The ball nut of a linear actuator travels up to 68 mm at 40 mm/s inside an aluminium guide tube of 26.5 mm bore, and needs a part round it that keeps side loads off its balls. The nut's body is 20 mm in diameter and 20 mm long, then steps down to an M18×1 nose onto which a 22.2 mm rod is screwed; at full extension a rubber ring round the rod, 22.3 to 26 mm in diameter, is squeezed against this part with up to 1.3 kN. When the rod is fully drawn in, a rubber washer on the nut's back, 16 to 26 mm in diameter, is squeezed as hard against nut and part together. There is no relubrication, and a year's production takes 240.

Running dry in an aluminium bore calls for a plastic bearing, so this is a cup turned from acetal. Its outside is 26.2 mm, which gives 0.3 mm of play in the guide tube. It covers the nut's whole 20 mm, with a 3 mm wall.

A 2 mm lip at the front lies between the nut's shoulder and the end of the rod, so the cup is trapped without screws or glue. When the rubber ring is squeezed, the lip hands the force to the shoulder: 1300 N on the 54 mm² between 18.2 and 20 mm is 24 MPa, acceptable for an end stop. At the other end of the stroke the washer pushes the cup forward, and the lip bears on the rod's end, which is wider than the shoulder.

The bore is 20.1 mm, an easy slip fit on the nut. Outside and bore are cut in one chucking so that the nut runs true in the tube. The outer edges have 0.4 mm chamfers.

CAD program (CadQuery, mm):

```python
"""Nut slider."""

import cadquery as cq

GUIDE_BORE = 26.5
ROD_M = 18
NUT_BACK = 137
NUT_BODY = (20, 20)
SLIDER_LIP, SLIDER_PLAY = 2, 0.3  # the acetal cup round the nut

NUT_SHOULDER = NUT_BODY[1] - NUT_BACK
ROD_FROM = NUT_SHOULDER + SLIDER_LIP


def make_nut_slider():
    """Keeps side loads off the ball nut and backs the buffers; its lip lies between nut and rod.

    z = 0 lies at the eye on the rod's far end, 137 in front of the nut's back; z points forward.
    """
    d = GUIDE_BORE - SLIDER_PLAY
    return (
        cq.Workplane("XY", origin=(0, 0, -NUT_BACK))
        .circle(d / 2)
        .extrude(ROD_FROM + NUT_BACK)
        .edges("%CIRCLE")
        .chamfer(0.4)
        .cut(
            cq.Workplane("XY", origin=(0, 0, -NUT_BACK))
            .circle((NUT_BODY[0] + 0.1) / 2)
            .extrude(NUT_BODY[1])
        )
        .cut(
            cq.Workplane("XY", origin=(0, 0, NUT_SHOULDER))
            .circle((ROD_M + 0.2) / 2)
            .extrude(SLIDER_LIP)
        )
    )


result = make_nut_slider()
```
